A therapy machine's lever needs about 12.5 N m more balance on the side that faces its tower. The weight sits 336 mm from the lever's axis on a 12 mm plate, which ends there in a disc of 160 mm diameter with three 11 mm holes on a 100 mm circle. Behind the plate a second weight has M10 threads in line with them. The tower's wall passes 51 mm from the plate, and at least 25 mm must stay free for fingers. The weight swings slowly through 66° beside people, in a clinic. 120 are needed each year.

12.5 N m at 336 mm is 37 N, or 3.8 kg. In steel, a disc that matches the plate's 160 mm comes to 25 mm thick: 3.85 kg after its holes, which gives 12.7 N m. It leaves 51 − 25 = 26 mm to the tower.

It is turned from S235 round bar, since only mass counts, with both edges broken by 1 mm because hands can meet them.

Three 11 mm holes let M10 screws pass on through the plate into the weight behind, so one set of screws clamps all three. Each hole is counterbored 18 mm wide and 11 mm deep. The 10 mm heads disappear in it, and 14 mm of steel stays under them.

The part in CadQuery (millimetres):

```python
"""Outer weight."""

import cadquery as cq

WEIGHT_D = 160
WEIGHT_OUTER_T = 25
WEIGHT_PCD = 100
CLEAR = {3: 3.4, 4: 4.5, 5: 5.5, 6: 6.6, 8: 9, 10: 11, 12: 13.5}

WEIGHT_SEAT = 14  # metal under the screws' heads

weight = (
    cq.Workplane("XY")
    .circle(WEIGHT_D / 2)
    .extrude(-WEIGHT_OUTER_T)
    .edges("%CIRCLE")
    .chamfer(1)
)

underside = cq.Plane(origin=(0, 0, -WEIGHT_OUTER_T), xDir=(1, 0, 0), normal=(0, 0, -1))
weight = (
    weight.copyWorkplane(cq.Workplane(underside))
    .polarArray(WEIGHT_PCD / 2, 0, 360, 3)
    .cboreHole(CLEAR[10], 18, WEIGHT_OUTER_T - WEIGHT_SEAT)
)

result = weight
```
